Design the link between the pitch pin and the jaw pin of a cord-driven surgical wrist that passes a 3.6 mm bore, 10,000 a year. Datum: the pitch axis, along x; the jaws lie toward −z.

- Pitch pin Ø0.67, in a fork 2.3 mm wide whose ears end at R1.05. The link turns on it by ±90°.
- Jaw pin along y at z = −4.15: shank Ø0.72, riveted tail Ø0.48.
- Anchor pin along y at z = −2.60: shank Ø0.50, riveted tail Ø0.38. Two pitch cords come over the link at x = ±0.12 and are tied to it; they must give 5 N mm or more.
- Two jaw hubs, 2.09 wide together, radius 1.0.
- Jaw cords touch the pitch pin at (x, y) = (0.56, 0.395) and (0.78, 0.395). The first leaves at y = −0.8, the second at +0.8. Two more repeat this after half a turn.
- Cords: 0.12 thick, 10 N each, bend radius 0.36 or more.
- Total load on the pitch pin: 36 N.

Most of this shape is cord guidance in a body 3 mm across. Metal injection moulding gives the curved guides and open ways at this volume. The steel is 420, hardened to 48 HRC, for the bearings and the lapped guides.

- The lug has R0.9, so a pitch cord pulls at 0.96 mm: 9.6 N mm from 10 N. It is 0.65 wide and leaves a gap for the jaw cords on each side. Its bore sees 36 / (0.67 × 0.65) = 83 MPa on average.
- The sides are ground to 2.24, for 0.06 of play in the fork.
- A fence in each gap keeps both jaw cords on the pin.
- The crossing cord runs down a cored, drafted funnel, about 0.3 square at its foot. The other turns over an open knee, reached by a Ø0.4 hole drilled at 52°.
- Pitch cords run down Ø0.4 holes to Ø0.55 seats for their knots. At the lug's root the loaded cord bends by 13° over the mouth of its hole, where the drill leaves a sharp edge; that would miss the bend radius of 0.36. So the lug's side of each mouth is rounded to R0.36 through 16°, over a width of 0.2, and lapped.
- The jaws' fork is 2.15 wide, which also leaves 0.06.

CAD program (CadQuery, mm):

```python
"""Middle link. Pitch pulley at the rear, tendon ways in the waist, and the fork for the jaws."""

import cadquery as cq
from math import cos, hypot, radians, sin, sqrt, tan

BODY_D = 3.0
BODY_R = BODY_D / 2
PITCH_TO_JAW = 4.15
SIDE_PLAY = 0.06  # in all, in each fork; after hardening the fork is lapped, and what runs in it is ground
ROOM = 0.12  # between faces that stay as moulded
EDGE = 0.05  # lead-ins and softened edges
THROUGH = 4 * BODY_D  # a cut that clears any piece
DRILL_POINT = 118
TENDON_D = 0.12
BEND_R = 3 * TENDON_D  # of the guides; the bare pitch pin bends a strand's centre line to 3.3 diameters
BASE_GAP = 2.3
BASE_EAR_R = 1.05
PITCH_BORE = 0.7
PITCH_LANE, SHUT_LANE, OPEN_LANE = 0.12, 0.56, 0.78  # x of the strands
LUG_R, LUG_W = 0.9, 0.65
NICK_R = 0.06  # the fine groove where the lug's round ends
SHOULDER_Z, SHOULDER_ANGLE, ROOT_R = -1.05, 30, 0.3
WAIST_TOP = -0.8
FENCE_TOP = -0.4
FENCE_Y, FENCE_Z = 0.45, FENCE_TOP - BEND_R  # centre of the fence's round, which keeps both strands of its gap on the pitch pin
FENCE_FACE = FENCE_Y - BEND_R
STEP_X, STEP_Z = (BASE_GAP - SIDE_PLAY) / 2, -BASE_EAR_R - ROOM
NOTCH_Y, NOTCH_R = 0.75, 0.25
SLOPE_TOP, FLOOR_Z = -1.4, -2.2
FLUTE_Y, FLUTE_DEPTH = -0.25, 0.2  # a flute in the foot of each slope, from here to FENCE_Y
LINK_GAP = 2.15
EAR_W, EAR_END_R = 1.8, 1.2
GUIDE_TO_JAW = 1.55
GUIDE_Z = GUIDE_TO_JAW - PITCH_TO_JAW
GUIDE_BORE = 0.55
PAD_RADII, PAD_STEP = (0.5, 0.38), 0.05  # two rings round the guide pin
PAD_Y = LINK_GAP / 2 - len(PAD_RADII) * PAD_STEP
JAW_BORE, JAW_SINK = 0.75, 0.85
GROOVE_Y = 0.8  # plane of a jaw's tendon
WAY_INNER, WAY_OUTER = GROOVE_Y - TENDON_D / 2, LINK_GAP / 2 - PAD_STEP
WAY_X = SHUT_LANE + TENDON_D / 2
SHUT_KNEE, THROAT_Z = -1.85, -2.1  # where the strand turns into the plane of its groove, and out toward it
FUNNEL_DRAFT = (STEP_Z - FLOOR_Z) * tan(radians(1.5))
OPEN_WAY_D, OPEN_LEAN = 0.4, 52
KNEE_Y, KNEE_Z, KNEE_GAP = WAY_INNER - BEND_R, -2.15, 0.22
UNDERCUT_Y = -0.3  # the groove that forms the fence's underside begins here
PITCH_WAY_D, PITCH_LEAN, PITCH_LIP_Z = 0.4, 20, -0.55
# The lip's round begins so far above the drilled edge and turns so many degrees, of which a strand needs 13; then it runs out straight into the way
LIP_RISE, LIP_TURN, LIP_RUN = 0.07, 16, 0.5
NOOSE_SEAT_D, NOOSE_SEAT_L = 0.55, 0.7
FLANGE_R = 1.0
PAD_END_Z = FLANGE_R + ROOM - PITCH_TO_JAW
TAIL_BORE = 0.5
GUIDE_TAIL_BORE = 0.4
HEAD_OVER, HEAD_RIM = 0.04, 0.03  # a head stands so far a side over its bore, and its blunt rim lies so far under its face
RIVET_SUNK = 0.03  # riveted and flush ends lie this far under the crown of the round ears
TAIL_SINK = 2 * (HEAD_OVER + HEAD_RIM + RIVET_SUNK)  # a countersink is so much wider than its bore
HALF_TURNS = (0, 180)
OPEN_WAY_AT = cq.Location((OPEN_LANE, (FENCE_Y + KNEE_Y) / 2, (FENCE_Z + KNEE_Z) / 2), (OPEN_LEAN, 0, 0))  # z runs up the way
OPEN_WAY_L = (EDGE + (FENCE_Z - KNEE_Z) / 2 * cos(radians(OPEN_LEAN))
              + (KNEE_Y - FENCE_Y) / 2 * sin(radians(OPEN_LEAN)))  # from its middle to just past the knee
PITCH_WAY_AT = (cq.Location((PITCH_LANE, LUG_R, PITCH_LIP_Z), (-PITCH_LEAN, 0, 0))
                * cq.Location((0, PITCH_WAY_D / 2, 0)))  # z runs up the way
PITCH_WAY_L = (PITCH_WAY_AT.toTuple()[0][2] - FLOOR_Z) / cos(radians(PITCH_LEAN))
NOOSE_AT = PITCH_WAY_AT * cq.Location((0, 0, -PITCH_WAY_L))  # where the way ends in the fork's floor


def on_skin(edge):
    """Whether an edge lies on the body's round outside."""
    middle = edge.positionAt(0.5)
    return hypot(middle.x, middle.y) > BODY_R - 1e-3


def on_round(y, z, r, angle):
    """Point at that angle on a round about (y, z)."""
    return y + r * cos(radians(angle)), z + r * sin(radians(angle))


def half_turned(tool, turn):
    """The tool, turned about the body's axis."""
    return tool.rotate((0, 0, 0), (0, 0, 1), turn)


def countersink(at, outward, d):
    """A cone of 90 degrees, d across in the face at that point."""
    return cq.Workplane(obj=cq.Solid.makeCone(d / 2, 0, d / 2, cq.Vector(*at), cq.Vector(*outward) * -1))


def drilled(end, d, length):
    """A hole along the z of that place, where its full diameter ends and the drill's point begins."""
    drill = (
        cq.Workplane("XZ")
        .polyline([(0, -length), (d / 2, -length), (d / 2, 0), (0, d / 2 / tan(radians(DRILL_POINT / 2)))])
        .close()
        .revolve(360, (0, 0, 0), (0, 1, 0))
    )
    return cq.Workplane(obj=drill.val().moved(end))


def shut_way(top):
    """Way of a shutting strand: a drafted funnel from the fence over to the other side of the waist."""
    outer, side = -WAY_OUTER - FUNNEL_DRAFT, WAY_X + FUNNEL_DRAFT
    front_view = (
        cq.Workplane("XZ", origin=(0, BODY_R, 0))
        .polyline([(LUG_W / 2, top), (LUG_W / 2, FLOOR_Z), (WAY_X, FLOOR_Z), (side, STEP_Z), (side, top)])
        .close()
        .extrude(2 * BODY_R)
    )
    return (
        cq.Workplane("YZ")
        .polyline([(FENCE_FACE, top), (outer, top), (outer, STEP_Z), (-WAY_OUTER, FLOOR_Z),
                   (-WAY_INNER, FLOOR_Z), (-WAY_INNER, SHUT_KNEE), (FENCE_FACE, WAIST_TOP)])
        .close()
        .extrude(BODY_R)
        .edges(cq.selectors.NearestToPointSelector((BODY_R / 2, -WAY_INNER, SHUT_KNEE)))
        .fillet(BEND_R)
        .intersect(front_view)
    )


def shut_flare():
    """Mouth of that way, lapped where the strand bends out toward its pulley."""
    bend = (
        cq.Workplane("XZ", origin=(0, -WAY_INNER, 0))
        .moveTo(WAY_X + BEND_R, THROAT_Z)
        .circle(BEND_R)
        .extrude(PAD_Y - WAY_INNER)
    )
    return (
        cq.Workplane("XZ", origin=(0, -WAY_INNER, 0))
        .moveTo(WAY_X, (FLOOR_Z + THROAT_Z) / 2)
        .rect(BEND_R, THROAT_Z - FLOOR_Z)
        .extrude(PAD_Y - WAY_INNER)
        .cut(bend)
    )


def fence_undercut():
    """Groove under the fence, open to the side behind the base's ear."""
    y, z = on_round(FENCE_Y, FENCE_Z, BEND_R, 180 + OPEN_LEAN)
    return (
        cq.Workplane("YZ", origin=(WAY_X + FUNNEL_DRAFT, 0, 0))
        .polyline([(FENCE_FACE, FENCE_Z), (UNDERCUT_Y, FENCE_Z), (UNDERCUT_Y, STEP_Z),
                   (y - (z - STEP_Z) / tan(radians(OPEN_LEAN)), STEP_Z), (y, z)])
        .threePointArc(on_round(FENCE_Y, FENCE_Z, BEND_R, 180 + OPEN_LEAN / 2), (FENCE_FACE, FENCE_Z))
        .close()
        .extrude(STEP_X - WAY_X)
    )


def knee_notch(x, outer):
    """Notch in which an opening strand turns over its knee; it reaches from x outward, and from the knee to outer."""
    top, (y, z) = (on_round(KNEE_Y, KNEE_Z, r, OPEN_LEAN) for r in (BEND_R, BEND_R + KNEE_GAP))
    return (
        cq.Workplane("YZ", origin=(x, 0, 0))
        .polyline([(WAY_INNER, KNEE_Z), (WAY_INNER, GUIDE_Z), (outer, GUIDE_Z),
                   (outer, z - (outer - y) / tan(radians(OPEN_LEAN))), (y, z), top])
        .threePointArc(on_round(KNEE_Y, KNEE_Z, BEND_R, OPEN_LEAN / 2), (WAY_INNER, KNEE_Z))
        .close()
        .extrude(BODY_R)
    )


def pitch_lip():
    """Lug's side of a pitch way's mouth, lapped where the strand bends into the way."""
    turn, crest = radians(LIP_TURN), PITCH_LIP_Z + LIP_RISE
    y, z = on_round(LUG_R - BEND_R, crest, BEND_R, -LIP_TURN)
    return (
        cq.Workplane("YZ", origin=(PITCH_LANE - PITCH_WAY_D / 4, 0, 0))
        .polyline([(y, z), (y - LIP_RUN * sin(turn), z - LIP_RUN * cos(turn)),
                   (LUG_R + PITCH_WAY_D / 2, crest), (LUG_R, crest)])
        .threePointArc(on_round(LUG_R - BEND_R, crest, BEND_R, -LIP_TURN / 2), (y, z))
        .close()
        .extrude(PITCH_WAY_D / 2)
    )


def guide_pad(radius, height):
    """One step of the pad round the guide pin, with a flat that clears the jaw's flange."""
    clear = (
        cq.Workplane("XY")
        .box(EAR_W, LINK_GAP, FLOOR_Z - PAD_END_Z, centered=(True, True, False))
        .translate((0, 0, PAD_END_Z))
    )
    web = (
        cq.Workplane("XZ", origin=(0, -LINK_GAP / 2, GUIDE_Z))
        .rect(2 * radius, FLOOR_Z - GUIDE_Z, centered=(True, False))
        .extrude(-height)
    )
    return (
        cq.Workplane("XZ", origin=(0, -LINK_GAP / 2, GUIDE_Z))
        .circle(radius)
        .extrude(-height)
        .union(web)
        .intersect(clear)
    )


root_z = SHOULDER_Z + (BODY_R - LUG_R) * tan(radians(SHOULDER_ANGLE))
rim_z = SHOULDER_Z - BODY_R * tan(radians(SHOULDER_ANGLE))
ear_corner = -PITCH_TO_JAW - sqrt(EAR_END_R**2 - (EAR_W / 2) ** 2)
slope = (SLOPE_TOP - FLOOR_Z) / (BODY_R - EAR_W / 2)

# Seen along the pitch pin: lug, shoulders and fork
fork_gap = (
    cq.Workplane("XY")
    .box(2 * BODY_D, LINK_GAP, THROUGH, centered=(True, True, False))
    .translate((0, 0, FLOOR_Z - THROUGH))
)
nicks = (
    cq.Workplane("YZ", origin=(-BODY_D, 0, 0))
    .pushPoints([(-LUG_R - NICK_R / 2, -NICK_R), (LUG_R + NICK_R / 2, -NICK_R)])
    .circle(NICK_R)
    .extrude(2 * BODY_D)
)
side_view = (
    cq.Workplane("YZ", origin=(-BODY_D, 0, 0))
    .moveTo(-LUG_R, 0)
    .threePointArc((0, LUG_R), (LUG_R, 0))
    .lineTo(LUG_R, root_z)
    .lineTo(BODY_D, rim_z)
    .lineTo(BODY_D, -THROUGH)
    .lineTo(-BODY_D, -THROUGH)
    .lineTo(-BODY_D, rim_z)
    .lineTo(-LUG_R, root_z)
    .close()
    .extrude(2 * BODY_D)
    .edges("|X")
    .edges(">>Z[-2]")
    .fillet(ROOT_R)
    .cut(fork_gap)
    .cut(nicks)
)

# Seen along the jaw pin: lug, fences, steps for the base's ears, slopes for the jaws, ears
outline = [
    (LUG_W / 2, BODY_R), (LUG_W / 2, FENCE_TOP), (STEP_X, FENCE_TOP), (STEP_X, STEP_Z),
    (BODY_R + (STEP_Z - SLOPE_TOP) / slope, STEP_Z), (EAR_W / 2, FLOOR_Z), (EAR_W / 2, ear_corner),
]
front_view = (
    cq.Workplane("XZ", origin=(0, BODY_D, 0))
    .polyline(outline)
    .threePointArc((0, -PITCH_TO_JAW - EAR_END_R), (-EAR_W / 2, ear_corner))
    .polyline([(-x, z) for x, z in outline[-2::-1]], includeCurrent=True)
    .close()
    .extrude(2 * BODY_D)
)

link = cq.Workplane("XY").cylinder(THROUGH, BODY_R).intersect(side_view).intersect(front_view)
# Lead-in for the hubs
link = link.edges("%CIRCLE").filter(lambda e: abs(e.radius() - EAR_END_R) < 1e-6).chamfer(EDGE)

# Each gap beside the lug is open on one side, and has a fence on the other
open_side = (
    cq.Workplane("XY")
    .box(BODY_D, BODY_D, BODY_R, centered=False)
    .translate((LUG_W / 2, FENCE_FACE - BODY_D, WAIST_TOP))
)
corner_notch = (
    cq.Workplane("XY")
    .box(BODY_D, BODY_D, PITCH_TO_JAW, centered=False)
    .edges("|Z")
    .fillet(NOTCH_R)
    .translate((EAR_W / 2, -NOTCH_Y - BODY_D, -PITCH_TO_JAW))
)
flute = (
    cq.Workplane("YZ", origin=(WAY_X, 0, 0))
    .moveTo(FLUTE_Y, FLOOR_Z)
    .threePointArc(((FLUTE_Y + FENCE_Y) / 2, FLOOR_Z + FLUTE_DEPTH), (FENCE_Y, FLOOR_Z))
    .close()
    .extrude(BODY_R)
)
for turn in HALF_TURNS:
    for tool in (open_side, corner_notch, flute):
        link = link.cut(half_turned(tool, turn))
    # Stepped pad round the guide pin
    for step, radius in enumerate(PAD_RADII, 1):
        link = link.union(half_turned(guide_pad(radius, step * PAD_STEP), turn))

# Round of the fences
link = (
    link.edges("|X")
    .edges(cq.selectors.BoxSelector((-BODY_R, -FENCE_Y, FENCE_TOP - EDGE), (BODY_R, FENCE_Y, FENCE_TOP + EDGE)))
    .fillet(BEND_R)
)
# Softened edges of the ears, shoulders and slopes, and of the lug
link = link.edges().filter(lambda e: on_skin(e) and e.Length() > EAR_W / 3).fillet(EDGE)
link = link.edges().filter(lambda e: e.positionAt(0.5).z > LUG_R / 2).fillet(EDGE / 2)

ways = [
    # Groove under the fence
    fence_undercut(),
    # The knee lies open in the slope's far corner, since no core could leave a closed one
    knee_notch(WAY_X, LINK_GAP / 2),
    knee_notch(EAR_W / 2, BODY_R - NOTCH_R),
    # Way of a shutting strand
    shut_way(FENCE_TOP),
    shut_flare(),
    # Way of an opening strand
    drilled(OPEN_WAY_AT * cq.Location((0, 0, -OPEN_WAY_L), (180, 0, 0)), OPEN_WAY_D, BODY_D),
    # Way of a pitch strand, and the seat in which its knot lies
    drilled(PITCH_WAY_AT * cq.Location((0, 0, BODY_R)), PITCH_WAY_D, BODY_R + PITCH_WAY_L),
    drilled(NOOSE_AT * cq.Location((0, 0, NOOSE_SEAT_L)), NOOSE_SEAT_D, NOOSE_SEAT_L + ROOM),
    # Lapped lip over which that strand bends
    pitch_lip(),
]
for turn in HALF_TURNS:
    for way in ways:
        link = link.cut(half_turned(way, turn))

link = link.cut(cq.Workplane("YZ", origin=(-BODY_D, 0, 0)).circle(PITCH_BORE / 2).extrude(2 * BODY_D))
# The front ear takes the shanks of both pins, the rear ear their tails
for z, bore, tail in ((GUIDE_Z, GUIDE_BORE, GUIDE_TAIL_BORE), (-PITCH_TO_JAW, JAW_BORE, TAIL_BORE)):
    link = (
        link.cut(cq.Workplane("XZ", origin=(0, 0, z)).circle(bore / 2).extrude(BODY_D))
        .cut(cq.Workplane("XZ", origin=(0, 0, z)).circle(tail / 2).extrude(-BODY_D))
        .cut(countersink((0, BODY_R, z), (0, 1, 0), tail + TAIL_SINK))
    )
link = link.cut(countersink((0, -BODY_R, -PITCH_TO_JAW), (0, -1, 0), JAW_SINK))

result = link
```
